- Closes a split clamp that grips a swing arm to the rod of a pneumatic clamp.
- Rod: 10 in diameter, smooth, upright.
- Arm half: 26 high and 26 wide, with a half bore for the rod. Its flat face stops 0.5 short of the rod's axis. It has two M4 threads, 8 either side of the axis at mid-height, square to the face.
- The pad on the arm presses the work with up to 140 N, 54 from the rod's axis.
- The arm must keep its height and its angle on the rod, yet be adjustable when a fixture is set up.
- 1,200 a year; dry indoor use.

Grip by friction lets the arm be set to any height and angle, so the cap must pull onto the rod before it meets the arm. Its face stops 0.5 short of the axis too, which leaves a gap of 1 between the halves.

It is a block 26 x 26 x 10 in 6061-T6 with a half bore of 10. The full height matters, because the pad's 140 x 54 = 7,560 N mm tries to tilt the arm on the rod. Two M4 screws at about 1,250 N each give 2 x 2,500 x 0.15 = 750 N of axial friction against 140 N.

The heads sink 5 into the back and leave 5 of metal under them. At 8 off the axis the clearance holes miss the bore by 0.75, so screws and rod stay close together. The block is milled and anodised.

The part in CadQuery (millimetres):

```python
"""Clamp cap."""

import cadquery as cq

CLEAR = {3: 3.4, 4: 4.5, 5: 5.5, 6: 6.6, 8: 9}
SINK = {3: (6.5, 3.5), 4: (8, 4.5), 5: (9.5, 5.5)}
ARM_H = 26
ARM_SCREW_Y = (-8, 8)
ROD_D = 10

rod = cq.Workplane("XY").circle(ROD_D / 2).extrude(ARM_H)

cap = (
    cq.Workplane("XY", origin=(-10.5, 0, 0))
    .box(10, 26, ARM_H, centered=(False, True, False))
    .cut(rod)
    .faces("<X")
    .workplane(origin=(-10.5, 0, ARM_H / 2))
    .pushPoints([(y, 0) for y in ARM_SCREW_Y])
    .cboreHole(CLEAR[4], SINK[4][0], 5)
)

result = cap
```
